We need the upper shell of a small steering servo. It covers the gears, guides the output shaft and mounts the servo in the car. Sizes in mm from the middle of the servo's underside, X along, Z up.

- Case below: 28.8 x 13.8 outline at Z 17.5, with a locating rim 26.8 x 11.8 up to Z 18.7.
- Car: 5 mm holes at X ±18.3, open to the tips by 2.5 slots; mounting face at Z 19.4.
- Output gear, X -6.9: 5.94 journal up to Z 30, 52 N sideways. Round the journal is a groove 8 across, floor at Z 27.5. Teeth 11.4 across, top at Z 28.4.
- Pins to be steadied: 1.2 thick at X 0.3, ending at Z 29.8, gear top 28.4; 1.0 thick at X 6.9, ending at Z 26.2, gear top 24.9.
- Four 1.4 screws from below at X ±12.6, Y ±5.1, ending at Z 23.
- Horn: 18 N at Z 32, across the case (along Y). Its seat is at Z 30.

Yearly need: 200,000.

The output bearing decides this shell. The tower's roof is 1 mm thick and a low ring adds 0.2 mm, too short for a steady journal. A sleeve therefore reaches down into the gear's groove to Z 27.7 and makes the 6 mm bore 2.2 mm long. Behind its lead-in the pressure is 52 / (5.94 x 1.9), under 5 MPa.

The pin sockets are size for size, and their bosses end 0.2 mm above the gears to set the end float. The middle pin ends above the roof, so a small cap covers its socket.

PA6-GF30, moulded with 1 mm walls, is stiff enough for the ears and takes formed threads in 1.25 mm pilots. The horn pushes across the case, 12.6 mm above the mounting face, and so twists each 1.6 mm ear by about 113 N mm. That is some 10 MPa of shear at its root, which this resin bears easily. Beyond the tower the roof drops to Z 27, since the far pin's gear is lower.

CAD program (build123d, mm):

```python
"""Top cover."""

import math
from build123d import *

LENGTH, WIDTH, CORNER_R = 29, 14, 0.4
DRAFT = 0.6
UPPER_SEAM = 17.5
ROOF_Z = 27
TOWER_Z = 29.7
COVER_WALL = 1
ROOM_R = 0.45
EDGE_R = 0.2
FIT, LEAD_IN = 0.1, 0.3  # play a side at moulded lips and pockets, and the chamfer that leads into them
TOWER_END_X, TOWER_EDGE_R, HUMP_R = 0, 0.35, 4.3
RING_D, RING_H, CAP_D, CAP_H = 9, 0.2, 3.1, 0.8
SHOULDER_X, SHOULDER_Z, LEDGE = 6.2, 24.7, 0.5
ROOF_END_X, ROOF_FOOT_X = 12.7, 13.6
DIMPLE_AT, DIMPLE_D, DIMPLE_DEPTH = (10.7, -4.9), 1.5, 0.3
EAR_Z, EAR_T, EAR_SPAN, EAR_R, EAR_EDGE_R = 19.4, 1.6, 42.2, 0.8, 0.15
EAR_HOLE_D, EAR_HOLE_PITCH, EAR_SLOT = 5, 36.6, 2.5
SCREW_X = 12.6
SCREW_Y = 5.1
SCREW_PILOT_D = 1.25
SCREW_BOSS_R = 1.6
MESH_3 = (0.4, 8, 25)
MESH_4 = (0.4, 9, 27)
MIDDLE_PIN_D = 1.2
FAR_PIN_D = 1
END_FLOAT, WHEEL_GAP = 0.2, 0.3
MIDDLE_PIN_Z, MIDDLE_PIN_LENGTH, FAR_PIN_Z, FAR_PIN_LENGTH = 17.8, 12, 19.9, 6.3
SECOND_Z = 20.5
SECOND_FACE = 1.7
THIRD_FACE = 1.7
OUTPUT_FACE = 3.9
THIRD_Z = SECOND_Z + SECOND_FACE + WHEEL_GAP
OUTPUT_Z = THIRD_Z + THIRD_FACE + WHEEL_GAP
THIRD_TOP_Z, SECOND_TOP_Z = OUTPUT_Z + OUTPUT_FACE, 24.9


def centres(mesh):
    module, pinion, wheel = mesh
    return module * (pinion + wheel) / 2


OUTPUT_X = -6.9
MIDDLE_X = OUTPUT_X + centres(MESH_4)
FAR_X = MIDDLE_X + centres(MESH_3)
UPPER_BORE, SLEEVE_D, SLEEVE_Z = 6, 7.6, 27.7
PIN_BOSS_D = 2.6
UP = (Align.CENTER, Align.CENTER, Align.MIN)
DOWN = (Align.CENTER, Align.CENTER, Align.MAX)
CORNERS = [(sx * SCREW_X, sy * SCREW_Y) for sx in (-1, 1) for sy in (-1, 1)]


def level(z):
    return Plane.XY.offset(z)


def lean(height):
    """How far a drafted wall moves in over a height."""
    return height * math.tan(math.radians(DRAFT))


def case_outline(z):
    with BuildSketch(level(z)) as outline:
        RectangleRounded(LENGTH, WIDTH, CORNER_R)
    return outline.sketch


def corner_blocks(radius, z):
    """The case's four corners, rounded about the screws."""
    with BuildSketch(level(z)) as outline:
        with GridLocations(2 * (SCREW_X + radius), 2 * (SCREW_Y + radius), 2, 2):
            RectangleRounded(4 * radius, 4 * radius, radius)
    return outline.sketch


def room_outline(wall, boss_r, z, corner_r=ROOM_R):
    """The inside of the case, between its walls and its screw bosses."""
    with BuildSketch(level(z)) as outline:
        Rectangle(LENGTH - 2 * wall, WIDTH - 2 * wall)
        add(corner_blocks(boss_r, 0), mode=Mode.SUBTRACT)
        at_wall = [v for v in outline.vertices() if max(abs(v.X) - LENGTH / 2, abs(v.Y) - WIDTH / 2) + wall > -0.01]
        fillet(at_wall, corner_r)
    return outline.sketch


def drafted(outline, height, end_r=0):
    """A prism that rises from a level outline (or hangs from it, if height is negative), and narrows by the mould's draft."""
    way = Vector(0, 0, math.copysign(1, height))
    with BuildPart() as prism:
        extrude(outline, abs(height), dir=way)
        draft(prism.faces().filter_by(lambda face: abs(face.normal_at().Z) < 0.5), Plane(outline.bounding_box().center(), z_dir=way), DRAFT)
        if end_r:
            fillet(prism.faces().sort_by(Axis((0, 0, 0), way))[-1].edges(), end_r)
    return prism.part


def ear_openings():
    """The mounting holes, and the slots that open them to the ears' tips."""
    with BuildSketch(level(EAR_Z)) as outline:
        with Locations((EAR_HOLE_PITCH / 2, 0)):
            Circle(EAR_HOLE_D / 2)
            Rectangle(EAR_HOLE_D, EAR_SLOT, align=(Align.MIN, Align.CENTER))
        with Locations((EAR_SPAN / 2, 0)):
            Rectangle(EAR_HOLE_D, 2 * EAR_SLOT, align=(Align.MIN, Align.CENTER))
        fillet([v for v in outline.vertices() if math.isclose(abs(v.Y), EAR_SLOT / 2)], EDGE_R)
        mirror(about=Plane.YZ)
    return outline.sketch


def under_ledge():
    """What the gear chamber gives up at its far end, to keep the wall's thickness under the shoulder's ledge."""
    with BuildPart() as filling:
        with BuildSketch(level(SHOULDER_Z - COVER_WALL)):
            with Locations((SHOULDER_X, 0)):
                Rectangle(LENGTH / 2, WIDTH, align=(Align.MIN, Align.CENTER))
                Rectangle(ROOF_END_X - SHOULDER_X - COVER_WALL / 2, WIDTH - 2 * LEDGE - 2 * COVER_WALL, align=(Align.MIN, Align.CENTER), mode=Mode.SUBTRACT)
        extrude(amount=ROOF_Z - SHOULDER_Z + COVER_WALL)
    return filling.part


def led_in_hole(diameter, depth, lead_in=LEAD_IN):
    """A cutter for a hole that runs down from its origin, with a chamfered mouth."""
    with BuildPart() as cutter:
        Cylinder(diameter / 2, depth, align=DOWN)
        Cone(diameter / 2, diameter / 2 + lead_in / 2, lead_in, align=DOWN)
    return cutter.part


def from_below(x, y, z):
    return Location((x, y, z), (180, 0, 0))


def ears():
    """Both slotted ears as one plate, its upper edges rounded."""
    with BuildPart() as plate:
        with BuildSketch(level(EAR_Z)):
            RectangleRounded(EAR_SPAN, WIDTH - 2 * lean(EAR_Z - UPPER_SEAM), EAR_R)
        extrude(amount=EAR_T, taper=DRAFT)
        extrude(ear_openings(), EAR_T, dir=(0, 0, 1), mode=Mode.SUBTRACT)
        fillet(plate.faces().sort_by(Axis.Z)[-1].edges(), EAR_EDGE_R)
    return plate.part


def shouldered_body():
    """The top cover up to its roof: the sides slope down to the far end, and the roof runs on level inside their ledge."""
    with BuildPart() as roof:
        with BuildSketch(Plane.XZ):
            Polygon((0, SHOULDER_Z - COVER_WALL), (ROOF_FOOT_X, SHOULDER_Z - COVER_WALL), (ROOF_FOOT_X, SHOULDER_Z), (ROOF_END_X, ROOF_Z), (0, ROOF_Z), align=None)
        extrude(amount=WIDTH / 2 - LEDGE, both=True)
        fillet([edge for edge in roof.edges() if edge.center().Z > SHOULDER_Z + FIT and edge.center().X > FIT], EDGE_R)
    with BuildPart() as body:
        extrude(case_outline(UPPER_SEAM), ROOF_Z - UPPER_SEAM, taper=DRAFT)
        with BuildSketch(Plane.XZ):
            Polygon((SHOULDER_X, ROOF_Z), (LENGTH / 2, SHOULDER_Z), (LENGTH / 2, ROOF_Z), align=None)
        extrude(amount=WIDTH, both=True, mode=Mode.SUBTRACT)
        fillet([edge for edge in body.edges() if edge.center().Z > SHOULDER_Z and not math.isclose(edge.center().X, SHOULDER_X)], EDGE_R)
        add(roof.part)
    return body.part


low_ceiling, high_ceiling, end_x = ROOF_Z - COVER_WALL, TOWER_Z - COVER_WALL, LENGTH / 2

def tower_outline(z, wall):
    inset = lean(z - UPPER_SEAM)
    with BuildSketch(level(z)) as outline:
        with Locations((TOWER_END_X - wall, 0)):
            RectangleRounded(TOWER_END_X + end_x - inset - 2 * wall, WIDTH - 2 * inset - 2 * wall, CORNER_R - inset, align=(Align.MAX, Align.CENTER))
        with Locations((MIDDLE_X, 0)):
            Circle(HUMP_R - wall)
        if wall:
            add(corner_blocks(SCREW_BOSS_R + inset, 0), mode=Mode.SUBTRACT)
    return outline.sketch

with BuildPart() as cover:
    # Tower over the output gear, with the round hump over the middle pin
    extrude(tower_outline(low_ceiling, 0), TOWER_Z - low_ceiling, dir=(0, 0, 1), taper=DRAFT)
    fillet(cover.faces().sort_by(Axis.Z)[-1].edges(), TOWER_EDGE_R)
    add(shouldered_body())
    with Locations((OUTPUT_X, 0, TOWER_Z)):
        Cylinder(RING_D / 2, RING_H, align=UP)
    with Locations((MIDDLE_X, 0, TOWER_Z)):
        Cylinder(CAP_D / 2, CAP_H, align=UP)
    fillet(cover.faces().sort_by(Axis.Z)[-1].edges(), EDGE_R)
    with Locations((*DIMPLE_AT, ROOF_Z)):
        Hole(DIMPLE_D / 2, DIMPLE_DEPTH)
    add(ears())
    # Gear chamber in three heights: under the shoulder, under the roof, in the tower
    add(drafted(room_outline(COVER_WALL, SCREW_BOSS_R, UPPER_SEAM), low_ceiling - UPPER_SEAM) - under_ledge(), mode=Mode.SUBTRACT)
    add(drafted(tower_outline(low_ceiling, COVER_WALL), high_ceiling - low_ceiling), mode=Mode.SUBTRACT)
    # Sockets for the two pins, whose bosses set the gears' end float
    for x, pin_d, gear_top, ceiling, pin_top in (
        (MIDDLE_X, MIDDLE_PIN_D, THIRD_TOP_Z, high_ceiling, MIDDLE_PIN_Z + MIDDLE_PIN_LENGTH),
        (FAR_X, FAR_PIN_D, SECOND_TOP_Z, low_ceiling, FAR_PIN_Z + FAR_PIN_LENGTH),
    ):
        with Locations((x, 0, gear_top + END_FLOAT)):
            Cylinder(PIN_BOSS_D / 2, ceiling - gear_top - END_FLOAT, align=UP)
        with Locations(from_below(x, 0, gear_top + END_FLOAT)):
            add(led_in_hole(pin_d, pin_top - gear_top), mode=Mode.SUBTRACT)
            Cone(pin_d / 2, pin_d / 2 + LEAD_IN, LEAD_IN, align=DOWN, mode=Mode.SUBTRACT)
    # Sleeve of the output gear's upper bearing, whose end sets that gear's float
    with Locations((OUTPUT_X, 0, SLEEVE_Z)):
        Cylinder(SLEEVE_D / 2, high_ceiling - SLEEVE_Z, align=UP)
    with Locations(from_below(OUTPUT_X, 0, SLEEVE_Z)):
        add(led_in_hole(UPPER_BORE, TOWER_Z + RING_H - SLEEVE_Z), mode=Mode.SUBTRACT)
    # Pilots for the screws, which run on to core out the corners
    for x, y in CORNERS:
        depth = (high_ceiling if x < 0 else SHOULDER_Z) - UPPER_SEAM
        with Locations(from_below(x, y, UPPER_SEAM)):
            add(led_in_hole(SCREW_PILOT_D, LEAD_IN), mode=Mode.SUBTRACT)
            Cone(SCREW_PILOT_D / 2 - lean(depth), SCREW_PILOT_D / 2, depth, align=DOWN, mode=Mode.SUBTRACT)

result = cover.part
```
